Between the round body of a patrol robot and its square base neck, each side needs a cover. Heights are above the floor, distances from the robot's upright axis.

Requirements:
- At the top, 517 mm up, it continues a round body of 232.5 mm radius that leans inward by 5.8° going down.
- At the foot, 284 mm up, it meets a square neck 290 mm across.
- Above 335 mm, front and rear collars meet it along upright seams 96 mm either side of the middle. They repeat the profile chosen here.
- Below 335 mm, a separate corner tab is bonded to each side edge and runs on round the neck's corner. These two tabs, and two lugs bonded inside near the top, take the screws that hold the cover.
- All visible seams are 1.2 mm wide.
- Inside, the battery's handle reaches out to 162 mm at a height of 476 mm.
- It comes off sideways for a battery change, and carries no load but a person's touch.
- White, smooth, indoors; 100 a year.

This is a smooth, shallow skin that must be light and white all through. Vacuum-formed ABS with a 3 mm wall suits 100 a year, and the edges are sawn straight.

The profile is one arc of 455 mm radius. It leaves the body above at its own angle, so no crease shows at the seam, and reaches the neck's flat face about 7 mm above the foot. Toward the two side edges the flat face runs higher, since the round body meets the square neck later there. A 16 mm radius softens that line and helps the sheet to flow.

Everything faces outward, so the forming leaves its tool in one straight pull. The piece is 190.8 mm wide and 231.8 mm high, half a seam short on every edge. At the battery's handle the skin lies some 226 mm out, so more than 50 mm stays free.

The model, in CadQuery:

```python
"""Waist side."""

from math import asin, cos, sin, sqrt
import cadquery as cq

WALL = 3
SEAM = 1.2
BELLY_R, BELLY_Z, UPPER_ARC, LOWER_ARC = 240, 665, 1470, 455
NECK_Z = 284
WAIST_Z = 517
NECK_W = 290
NECK_CORNER = 16
WAIST_BLEND = 16
COLLAR_Y = 96


def spindle_skin(wall=0):
    """The body's spindle, up to the waist; with a wall, the room inside it."""
    lean = asin((WAIST_Z - BELLY_Z) / UPPER_ARC)
    knee = (BELLY_R - UPPER_ARC + (UPPER_ARC - wall) * cos(lean), BELLY_Z + (UPPER_ARC - wall) * sin(lean))
    arc = LOWER_ARC - wall
    hub = (knee[0] - arc * cos(lean), knee[1] - arc * sin(lean))
    low = NECK_Z - 20
    foot = (hub[0] + sqrt(arc ** 2 - (hub[1] - low) ** 2), low)
    middle = (lean + asin((low - hub[1]) / arc)) / 2
    return (
        cq.Workplane("XZ")
        .moveTo(0, low)
        .lineTo(*foot)
        .threePointArc((hub[0] + arc * cos(middle), hub[1] + arc * sin(middle)), knee)
        .lineTo(0, knee[1])
        .close()
        .revolve(360, (0, 0, 0), (0, 1, 0))
        .rotate((0, 0, 0), (0, 0, 1), 225)
    )


def waist_skin(wall=0):
    """Spindle and neck. The slot cut toward +y belongs to the collars and doesn't reach this piece."""
    neck_low, neck_height = NECK_Z - 30, 170
    neck = (
        cq.Workplane("XY", origin=(0, 0, neck_low))
        .rect(NECK_W - 2 * wall, NECK_W - 2 * wall)
        .extrude(neck_height)
        .edges("|Z")
        .fillet(NECK_CORNER - wall)
    )
    # the crease where the neck runs into the spindle
    return (
        spindle_skin(wall)
        .union(neck)
        .edges()
        .filter(lambda e: e.geomType() != "LINE" and NECK_Z < e.Center().z < neck_low + neck_height)
        .fillet(WAIST_BLEND + wall)
    )


side = (
    waist_skin()
    .intersect(
        cq.Workplane("XY", origin=(BELLY_R, 0, (NECK_Z + WAIST_Z) / 2))
        .box(BELLY_R, 2 * COLLAR_Y - SEAM, WAIST_Z - NECK_Z - SEAM)
    )
    .cut(waist_skin(WALL))
)

result = side
```
